This ring fixes a bought wrist coupling in the end of a printed nylon forearm, 300 times a year, and must pass on a pull of 441 N along the arm. Measured from the forearm's end face, the forearm has a 41.2 mm bore, 22.4 mm deep, with two inside grooves 42 mm across at 10.2 to 12.2 mm and 15.2 to 17.2 mm; the coupling's brass insert has an M38 x 1 thread from 1.6 mm in front of that face to 6.4 mm behind it, then a 36.9 mm barrel that ends 20.5 mm behind it. A round circuit board 24 mm across and its leads must pass through from the wrist side, and in front of the end face a rubber sleeve leaves room for 44.8 mm across.

All the neighbours are round and share one axis, so I turn the ring from 6061-T6 tube.

The outside is 41 mm, which leaves 0.1 mm all round for adhesive. Two grooves, 2 mm wide and 0.6 mm deep, face those in the forearm, so the adhesive that fills them forms a key as well as a bond. Without counting them, 441 N over about 2,300 mm2 of cylinder is only 0.19 MPa. A flange 44.4 mm across and 1.6 mm thick sets the depth against the forearm's end.

Inside, the thread has 2 mm of run-out behind its 8 mm of engagement. A 37 mm bore then clears the insert's barrel, and the insert's end comes to rest on a lip. The lip's 34 mm opening lets the circuit board and leads through. Under the grooves 1.4 mm of wall is left.

The part in CadQuery (millimetres):

```python
"""Lamination ring. Z runs along the arm toward the hand; the forearm's end face lies at z = -4.8."""

import cadquery as cq

WRIST_D = 45
FOREARM_END = -4.8
INSERT_D, INSERT_FRONT, INSERT_END, INSERT_THREAD = 38, -3.2, -25.3, 8
LAMINATION_D, LAMINATION_END = 41, -27


def turned(*profile):
    """A solid of revolution about Z from (diameter, z) corners."""
    return cq.Workplane("XZ").polyline([(d / 2, z) for d, z in profile]).close().revolve(360, (0, 0, 0), (0, 1, 0))


LAMINATION_GROOVES = (-22, -17)  # in ring and shell: the resin that fills them locks the two

ring = turned((INSERT_D - 4, LAMINATION_END), (LAMINATION_D - 1, LAMINATION_END), (LAMINATION_D, LAMINATION_END + 0.5), (LAMINATION_D, FOREARM_END),
              (WRIST_D - 0.6, FOREARM_END), (WRIST_D - 0.6, INSERT_FRONT), (INSERT_D, INSERT_FRONT), (INSERT_D, INSERT_FRONT - INSERT_THREAD - 2),
              (INSERT_D - 1, INSERT_FRONT - INSERT_THREAD - 2), (INSERT_D - 1, INSERT_END), (INSERT_D - 4, INSERT_END))
for z in LAMINATION_GROOVES:
    ring = ring.cut(turned((LAMINATION_D - 1.2, z), (50, z), (50, z + 2), (LAMINATION_D - 1.2, z + 2)))

result = ring
```
